A wedge-shaped bench instrument of 2.7 kg needs a lower shell that closes its floor, sides and back; 1,500 a year, in a room where it is wiped with ethanol. Measured from mid-width (x), the ridge between slope and deck (y, rearward) and the bench (z), the separate top has its deck at z 87, slopes forward at 30 degrees into a nose of 15 mm radius, and tucks under to y -82 at z 4; its side flanges end at x ±110.65, with M2.5 nuts at (y, z) 16, 75; 55, 75; -6.3, 71.8 and -77.2, 22.8. Feet 4 mm high screw on at x ±92, y -66 and 44, a circuit board stands at x -27 and 43, y -13.5 and 52.5, and the back, at y 64, takes its four sockets (x -14 to 32, z 17 to 19), a 13.2 x 19.4 switch at x 56, z 56 and an 8 mm jack at x 84, z 52.

Floor, two sides and back can all fold from one flat blank, so I cut it by laser from 2 mm 5052 aluminium and bend it at a 2 mm inner radius, which this alloy takes. No casting tool is needed for 1,500 a year.

The side walls follow the top's wedge and nose. Their inner faces stand at x ±111, which leaves 0.35 mm a side for bend errors and paint. The M2.5 screws sit flush in countersinks 5.6 mm across; these are 1.35 mm deep, so 2 mm sheet still has metal under the head.

The back would be free at its ends. A tab 16 mm high folds forward at each end and takes one screw through the side wall at y 30, z 20, so the corners need no welding. Notches where the bends stop keep the sheet from tearing. The floor has 4.2 mm holes for pressed-in nuts and standoffs.

The model, in CadQuery:

```python
"""Base."""

from math import cos, radians, sin, tan
import cadquery as cq

WIDTH, REAR, DECK, FLOOR = 226, 64, 87, 4
SLOPE, NOSE_R = 30, 15
COVER_T, BASE_T = 1.5, 2  # each is bent at a radius of its thickness
INSIDE = WIDTH / 2 - BASE_T  # the side walls' inner faces
REAR_HALF = INSIDE - 0.1
WALL_TOP = DECK - 0.3
TAIL = -82
FLOOR_START = -80
SLOPE_RUN = (DECK - FLOOR) / sin(radians(SLOPE))
DECK_SCREWS = [(16, 12), (55, 12)]  # y, depth
SLOPE_SCREWS = [(13, 10), (99, 17)]  # down, depth
TAB_SCREW, TAB_H, TAB_END = (30, 20), 16, 22
CLINCH_D, SIDE_HOLE, SIDE_SINK = 4.2, 2.9, 5.6
FEET = [(x, y) for x in (-92, 92) for y in (-66, 44)]
POST_H, PCB_T = 8, 1.6
BOARD_AT = (8, 21.5)
BOARD_HOLES = [(x, y) for x in (-35, 35) for y in (-35, 31)]
PORTS = {"USB": (-22, 5.5, 13, 12), "RS485 in": (-5.5, 3.5, 12.5, 8), "RS485 out": (10, 3.5, 12.5, 8), "Footswitch": (24, 3, 9, 9)}  # x and height on the board, opening
JACK_AT = (84, 52)
JACK_D = 8
SWITCH_AT = (56, 56)
SWITCH_CUT = (13.2, 19.4)
slope = cq.Plane(origin=(0, 0, DECK), xDir=(1, 0, 0), normal=(0, -sin(radians(SLOPE)), cos(radians(SLOPE))))
rear = cq.Plane(origin=(0, REAR, 0), xDir=(1, 0, 0), normal=(0, -1, 0))  # x and z of the case, looking inward


def on_slope(down, depth=0):
    """y and z of a point on, or under, the slope."""
    return slope.toWorldCoords((0, -down, -depth)).toTuple()[1:]


COVER_SCREWS = [(y, DECK - depth) for y, depth in DECK_SCREWS] + [on_slope(*p) for p in SLOPE_SCREWS]
BOARD_POSTS = [(BOARD_AT[0] + x, BOARD_AT[1] + y) for x, y in BOARD_HOLES]
SHELF = FLOOR + POST_H + PCB_T  # the top of the board


def span(workplane, x0, x1, y0, y1):
    """A rectangle between two corners, on the workplane."""
    return workplane.moveTo((x0 + x1) / 2, (y0 + y1) / 2).rect(abs(x1 - x0), abs(y1 - y0))


def symmetric(right):
    """The points of an outline, from those of its right half."""
    return right + [(-x, y) for x, y in reversed(right)]


def side_wall():
    """In y and z, from the end of its bend, with a notch where that bend stops"""
    corners = [(REAR, FLOOR, 0), (REAR, WALL_TOP, 2), ((WALL_TOP - DECK) / tan(radians(SLOPE)), WALL_TOP, 2 * COVER_T), (*on_slope(SLOPE_RUN), NOSE_R)]
    inner = (INSIDE, 0, 0)
    wall = cq.Workplane("YZ", origin=inner).polyline([c[:2] for c in corners]).close().extrude(BASE_T)
    for y, z, radius in corners:
        if radius:
            corner = cq.selectors.NearestToPointSelector((INSIDE + BASE_T / 2, y, z))
            wall = wall.edges("|X").edges(corner).fillet(radius)
    wall = wall.cut(span(cq.Workplane("YZ", origin=inner), TAIL, REAR, FLOOR, FLOOR + 2 * BASE_T).extrude(BASE_T))
    return wall.cut(span(cq.Workplane("YZ", origin=inner), TAIL, FLOOR_START, FLOOR, FLOOR + 3 * BASE_T).extrude(BASE_T))


def rear_wall():
    """In x and z, from the end of its bend, with reliefs for its two tabs"""
    tab_top = TAB_SCREW[1] + TAB_H / 2
    right = [
        (REAR_HALF - 2 * BASE_T, FLOOR + 2 * BASE_T),
        (REAR_HALF - 2 * BASE_T, tab_top),
        (INSIDE - 3 * BASE_T, tab_top),
        (INSIDE - 3 * BASE_T, tab_top + BASE_T),
        (REAR_HALF, tab_top + BASE_T),
        (REAR_HALF, WALL_TOP),
    ]
    wall = (
        cq.Workplane(rear)
        .polyline(symmetric(right)).close()
        .moveTo(*SWITCH_AT).rect(*SWITCH_CUT)
        .moveTo(*JACK_AT).circle(JACK_D / 2 + 0.15)
        .extrude(BASE_T)
    )
    for x, z, wide, high in PORTS.values():
        opening = cq.Sketch().rect(wide, high).vertices().fillet(1 if wide > high else high / 2 - 0.01)
        wall = wall.cut(cq.Workplane(rear).center(BOARD_AT[0] + x, SHELF + z + 0.01).placeSketch(opening).extrude(BASE_T))
    return wall


def rear_tab():
    """In y and z; it ties the rear wall to a side wall."""
    low, high = TAB_SCREW[1] - TAB_H / 2, TAB_SCREW[1] + TAB_H / 2
    return (
        span(cq.Workplane("YZ", origin=(REAR_HALF - BASE_T, 0, 0)), TAB_END, REAR - 2 * BASE_T, low, high)
        .moveTo(*TAB_SCREW).circle(CLINCH_D / 2)
        .extrude(BASE_T)
        .edges("|X and <Y").fillet(3)
    )


def floor():
    right = [
        (INSIDE - BASE_T, FLOOR_START),
        (INSIDE - BASE_T, REAR - 3 * BASE_T),
        (REAR_HALF - 2 * BASE_T, REAR - 3 * BASE_T),
        (REAR_HALF - 2 * BASE_T, REAR - 2 * BASE_T),
    ]
    return (
        cq.Workplane("XY", origin=(0, 0, FLOOR))
        .polyline(symmetric(right)).close()
        .pushPoints(FEET + BOARD_POSTS).circle(CLINCH_D / 2)
        .extrude(BASE_T)
    )


def elbow(workplane, u, v, quarter, t):
    """The section of a square bend about (u, v), in that quarter of the circle."""

    def at(radius, angle):
        a = radians(90 * quarter + angle)
        return u + radius * cos(a), v + radius * sin(a)

    return (
        workplane.moveTo(*at(t, 0))
        .lineTo(*at(2 * t, 0))
        .threePointArc(at(2 * t, 45), at(2 * t, 90))
        .lineTo(*at(t, 90))
        .threePointArc(at(t, 45), at(t, 0))
        .close()
    )


t = BASE_T
side_bend = elbow(cq.Workplane("XZ", origin=(0, FLOOR_START, 0)), INSIDE - t, FLOOR + 2 * t, 3, t).extrude(FLOOR_START - REAR + 3 * t)
tab_bend = elbow(cq.Workplane("XY", origin=(0, 0, TAB_SCREW[1])), REAR_HALF - 2 * t, REAR - 2 * t, 0, t).extrude(TAB_H / 2, both=True)
rear_bend = elbow(cq.Workplane("YZ"), REAR - 2 * t, FLOOR + 2 * t, 3, t).extrude(REAR_HALF - 2 * t, both=True)

sides = (
    side_wall()
    .union(side_bend)
    .union(rear_tab())
    .union(tab_bend)
    .copyWorkplane(cq.Workplane("YZ", origin=(WIDTH / 2, 0, 0)))
    .pushPoints([*COVER_SCREWS, TAB_SCREW])
    .cskHole(SIDE_HOLE, SIDE_SINK, 90, depth=t)
    .mirror("YZ", union=True)
)
base = sides.union(floor()).union(rear_wall()).union(rear_bend)

result = base
```
